In a small gas valve, a thin metal foil is pushed down onto a ring round the inlet port to stop the flow. This is that ring.

Heights are from the face on which the foil's rim is clamped.
- The ring sits in a steel pocket 7.0 mm in diameter, its floor 2.08 mm below that face, round a 4.6 mm port.
- The pocket's wall is 0.5 mm thick and ends 0.5 mm below the face. It is squeezed inward once the ring is in; until then the ring must stay put by itself.
- When shut, the foil lies on a button crowned to a 50 mm radius. The lowest point of its underside is then 0.10 mm above the face.
- Closing force: up to 270 N, from springs. If the foil meets the ring late, they can push it up to 0.3 mm further, with less force.
- Dry nitrogen or argon at up to 10.3 bar, vacuum at times, -10 to 60 °C, no grease.
- Four valves per product: 4,000 rings a year.

Height decides where the foil meets the ring. The springs follow if the ring is a few hundredths low, so the seal doesn't hang on the last 0.02 mm. At the edge of the 4.6 mm port the crowned foil lies 0.05 mm higher than at its centre, so it reaches the ring 2.08 + 0.10 + 0.05 = 2.23 mm above the pocket floor. I make the ring 2.25 mm high, for a squeeze of 0.02 mm.

PCTFE gives enough to seal against dry metal, yet is stiff for a plastic and takes up almost no water. A 0.6 mm bevel outside narrows the top to a land from 4.6 to 5.86 mm, about 10 mm². Spread evenly, the full 270 N would put 26 MPa on it, before the foil and the gas take their share; the crown loads its inner edge harder.

The outside is 7.06 mm, a light press in the pocket, with a 0.3 mm bevel at the foot to start it. Turned from rod, the ring needs no mould.

The part in build123d (millimetres):

```python
"""Valve seat. z = 0 is its foot, on the pocket floor, 2.08 mm below the face that clamps the foil; z points to the foil."""

from build123d import *

ON_FLOOR = (Align.CENTER, Align.CENTER, Align.MIN)
EDGE, LEAD = 0.3, 0.6  # bevels at the foot and at the top
GRIP = 0.06
PORT_D = 4.6
SEAT_D = 7
SEAT_H = 2.25


def steps(*rows, start=0, mode=Mode.ADD):
    """Diameters along z, each given with the height at which it ends."""
    for d, end in rows:
        with Locations((0, 0, start)):
            Cylinder(d / 2, end - start, align=ON_FLOOR, mode=mode)
        start = end


def bores(*rows, start=0):
    steps(*rows, start=start, mode=Mode.SUBTRACT)


def circles(piece, *places):
    """The round edges at these diameters and heights."""
    return [e for e in piece.edges().filter_by(GeomType.CIRCLE) for d, z in places
            if abs(e.radius - d / 2) < 1e-4 and (e.arc_center - Vector(0, 0, z)).length < 1e-4]


d = SEAT_D
bore = PORT_D
height = SEAT_H
bevel = LEAD

with BuildPart() as p:
    steps((d + GRIP, height))
    bores((bore, height))
    chamfer(circles(p, (d + GRIP, height)), bevel)
    chamfer(circles(p, (d + GRIP, 0)), EDGE)

result = p.part
```
